- One of two brackets that carry a vacuum chamber's lid and stop it at 70° open.
- Datum: the hinge axis, midway across the arm.
- The arm is 14 mm wide and turns on a fixed pin, 8 x 32 mm. Its hub has a 9.5 mm radius. Shut, it runs forward, and for its first 30 mm lies at most 5 mm below the axis.
- Its heel, 12 mm thick, reaches 24 mm from the axis. Shut, it points 20° below rearward; at 70° it points straight down and meets the stop.
- The bracket stands on a plate 73 mm below, with 6.6 mm holes 7 mm in front and 17 mm behind.
- It passes a deck opening 36 mm wide, from 16 mm in front to 29 mm behind.
- A cover screws on 28.5 mm behind, with one M4 screw to each bracket, 12 mm toward the other bracket and 15 mm below. The two brackets are alike, so each is threaded on both sides.
- Load: 50 N at the handle, 289 mm out, against the stop.
- 60 a year.

A pull of 50 N at 289 mm is 14.5 N m, and the heel meets the stop 20 mm below the axis. If one bracket takes it all, that is 14.5/0.020 = 725 N. I make the stop a 9 mm wall at the front of the slot. The heel bears on it over 14 x 8 mm, so the pressure is 725/112 = 6.5 MPa.

The block is 34 x 43.5 x 82.5 mm and fits through the deck opening. Its 14.5 mm slot clears the arm by 0.25 mm a side. Behind the wall it ends 31 mm below the axis, so the heel's square end stays above its 5 mm corner radii.

The cheeks are 9.75 mm thick, with room for the cover's M4 threads. Both are reamed to 7.98 mm in one pass before the slot is cut, so the pressed pin lies true.

6061 mills quickly and is then anodised. Two M6 threads hold it down.

CAD program (OpenSCAD, mm):

```openscad
// Hinge bracket.

$fn = 96;
eps = 0.01;

DECK_Z = 785;
SKIN = 1.5;
DECK_T = 2;
TUBE = 40;
TOP_Z = DECK_Z - DECK_T - TUBE / 2;
UNDER_Z = TOP_Z - TUBE / 2;
COVER = [316, 345, 45];
COVER_Z = 787;
HINGE_COVER = [260, 57, 44];
HINGE_COVER_Y = 488.5;
HINGE_PIN_D = 8;
CLEVIS_W = 14.5;
PIN_PRESS = 0.02;
HINGE_Y = 487;
HINGE_Z = 816;
COVER_PAD = 6.5;
BRACKET_SCREW_Y = [-7, 17];  // from the hinge axis
CHEEK_OFF = 12;              // from the hinge axis
PAD_Z = COVER_Z + COVER[2] - COVER_PAD;
TAP_DRILL = [[3, 2.5], [4, 3.3], [5, 4.2], [6, 5], [8, 6.8]];
PITCH = [[3, 0.5], [4, 0.7], [5, 0.8], [6, 1], [8, 1.25]];

ARM_TOP = PAD_Z - HINGE_Z;
HEEL_W = 12;
HEEL_L = 24;
BRACKET_W = 34;
BRACKET_FRONT = 15;
CLEVIS_R = 5;
// floor and lower end of the slot: for the heel, which stops on its floor, and for the hub
CLEVIS = [[-HEEL_W / 2, -HEEL_L - 7], [-BRACKET_FRONT - eps, -16]];
HINGE_BACK = HINGE_COVER_Y + HINGE_COVER[1] / 2 - SKIN - HINGE_Y;
HINGE_SCREW_Z = DECK_Z + 16;

foot = UNDER_Z - HINGE_Z;
gap = CLEVIS_W / 2;

module drill(d, depth) {
    translate([0, 0, -eps])
        cylinder(d = d, h = depth + eps);
}

// Blind thread, its core hole two pitches deeper.
module tap(d, depth) {
    drill(d, depth);
    drill(lookup(d, TAP_DRILL), depth + 2 * lookup(d, PITCH));
}

// Slot open at the top and back, its lower corners rounded.
module clevis_slot(floor, end) {
    translate([0, HINGE_BACK + eps, 0])
        rotate([90, 0, 0])
            linear_extrude(HINGE_BACK + eps - floor)
                hull() {
                    for (s = [-1, 1])
                        translate([s * (gap - CLEVIS_R), end + CLEVIS_R])
                            circle(CLEVIS_R);
                    translate([-gap, end + CLEVIS_R])
                        square([CLEVIS_W, ARM_TOP + eps - end - CLEVIS_R]);
                }
}

module bracket() {
    difference() {
        translate([-BRACKET_W / 2, -BRACKET_FRONT, foot])
            cube([BRACKET_W, BRACKET_FRONT + HINGE_BACK, ARM_TOP - foot]);

        for (c = CLEVIS)
            clevis_slot(c[0], c[1]);

        rotate([0, 90, 0])
            cylinder(d = HINGE_PIN_D - PIN_PRESS, h = BRACKET_W + 2 * eps, center = true);

        for (y = BRACKET_SCREW_Y)
            translate([0, y, foot])
                tap(6, 15);

        for (s = [-1, 1])
            translate([s * CHEEK_OFF, HINGE_BACK, HINGE_SCREW_Z - HINGE_Z])
                rotate([90, 0, 0])
                    tap(4, 10);
    }
}

bracket();
```
